The base-side cover of a robot joint reducer carries the shaft's rear bearing and seal. Depths run rearward from the face where it meets the fixed gear.

- Fixed gear: 69.995 mm across, steel, running forward from the face, with a 54.5 × 1 mm O-ring in it; the cover must stay centred on it up to 80 °C.
- Bearing: 42 mm outside, from 0 to 7 mm, pushed rearward with up to 232 N and free to slide in.
- Seal: 30 × 40 × 5 mm, fitted from the rear. The shaft ends at 13 mm.
- Base: face at 6 mm, pilot 50 h7 to 13 mm, sixteen M3 bolts on 62 mm from 0°; 125 N m of torque, 187 N m of tilt.
- Four M3 × 16 screws on the same circle from 11.25°, heads below the base face; their threads start 7.5 mm ahead of the datum.
- A 3 mm dowel at 56.25° stands out 1.5 mm.
- A turning gear sleeve ends at the datum, up to 51.8 mm across.
- Yearly need: 3,000.

Steel is chosen because the cover must keep its fit on a steel gear when hot; C45 is enough, as nothing runs on it. It is turned from a sawn slug, and the pilot bore, bearing seat and seal seat are finished in one chucking so that they share an axis.

A skirt 2.5 mm thick reaches 3 mm over the gear. Behind the joint face a 53 mm hollow, 1.5 mm deep, clears the turning sleeve. The bearing seat therefore holds about 5 mm of the bearing's 7 mm. It is 42.008 mm, so the bearing slides in, and a 0.8 mm web stops it and takes the push.

Counterbores 3.1 mm deep sink the 3 mm screw heads, leave 2.9 mm of steel under them and give 5.6 mm of thread engagement. The dowel's hole is blind, 2 mm deep and 3.2 mm wide, so it clocks the cover without centring it.

The model, in CadQuery:

```python
"""Rear cover. Carries the rear seal and bearing. Its skirt centres it on the fixed gear.

z runs to the rear. The face that meets the fixed gear, where the brief's depths start, lies at z = 33.5.
"""

import cadquery as cq

EDGE, SMALL_EDGE, ROOT_R = 0.5, 0.3, 0.3  # chamfers, and the radius in a turned corner
M3_CLEAR = 3.5
SINK_D, SINK_DEPTH = 6.2, 3.1
PIN_CLEAR = 3.2
HOST_PLAY = 0.015  # near the middle of h7, on the pilot that enters the base
REAR_Z = 46.5
SCREWS = 4
WEB_D = 38
PIN_HOLE_DEPTH = 2
SEAL_D, SEAL_W, SEAL_SET = 40, 5, 0.2
BEARING_D = 42
BEARING_W = 7
SEAT_D = BEARING_D + 0.008
REAR_BEARING_Z = 33.5
REAR_SEAT_Z = REAR_BEARING_Z + BEARING_W
REAR_SEAL_Z = REAR_Z - SEAL_SET - SEAL_W
TEETH_END_Z = 33.5
SPLINE_D = 70
REAR_COVER_D, REAR_COVER_Z, REAR_FACE_Z, REAR_PILOT_D = 75, 30.5, 39.5, 50
CLEARING_D, CLEARING_Z = 53, 35  # room for the end of the turning gear sleeve
REAR_HOLES = 16
REAR_CIRCLE_D = 62
REAR_SCREW_ANGLE = 180 / REAR_HOLES
DOWEL_ANGLE = REAR_SCREW_ANGLE + 45


def half_section(*corners):
    """The section to revolve, from (diameter, z) corners."""
    return cq.Workplane("XZ").polyline([(d / 2, z) for d, z in corners]).close()


def rims(*corners):
    """Picks the turned edges at these (diameter, z) corners."""
    return lambda edge: edge.geomType() == "CIRCLE" and any(
        abs(edge.radius() - d / 2) < 1e-3 and abs(edge.Center().z - z) < 1e-3 for d, z in corners
    )


cover = (
    half_section(
        (SPLINE_D, REAR_COVER_Z), (REAR_COVER_D, REAR_COVER_Z), (REAR_COVER_D, REAR_FACE_Z),
        (REAR_PILOT_D - HOST_PLAY, REAR_FACE_Z), (REAR_PILOT_D - HOST_PLAY, REAR_Z), (SEAL_D, REAR_Z),
        (SEAL_D, REAR_SEAL_Z), (WEB_D, REAR_SEAL_Z), (WEB_D, REAR_SEAT_Z), (SEAT_D, REAR_SEAT_Z), (SEAT_D, CLEARING_Z),
        (CLEARING_D, CLEARING_Z), (CLEARING_D, TEETH_END_Z), (SPLINE_D, TEETH_END_Z))
    .revolve(360, (0, 0), (0, 1))
    .edges().filter(rims((REAR_COVER_D, REAR_COVER_Z), (REAR_COVER_D, REAR_FACE_Z), (REAR_PILOT_D - HOST_PLAY, REAR_Z)))
    .chamfer(EDGE)
    .edges().filter(rims((SPLINE_D, REAR_COVER_Z), (SEAL_D, REAR_Z), (SEAT_D, CLEARING_Z)))
    .chamfer(SMALL_EDGE)
    .edges().filter(rims((REAR_PILOT_D - HOST_PLAY, REAR_FACE_Z)))
    .fillet(ROOT_R)
)

rear_face = cq.Workplane("XY", origin=(0, 0, REAR_FACE_Z))
gear_face = cq.Workplane("XY", origin=(0, 0, TEETH_END_Z))

cover = (
    cover.copyWorkplane(rear_face)
    .polarArray(REAR_CIRCLE_D / 2, 0, 360, REAR_HOLES)
    .hole(M3_CLEAR, REAR_FACE_Z - TEETH_END_Z)
    .copyWorkplane(rear_face)
    .polarArray(REAR_CIRCLE_D / 2, REAR_SCREW_ANGLE, 360, SCREWS)
    .cboreHole(M3_CLEAR, SINK_D, SINK_DEPTH, REAR_FACE_Z - TEETH_END_Z)
    .copyWorkplane(gear_face)
    .polarArray(REAR_CIRCLE_D / 2, DOWEL_ANGLE, 360, 1)
    .circle(PIN_CLEAR / 2)
    .cutBlind(PIN_HOLE_DEPTH)
)

result = cover
```
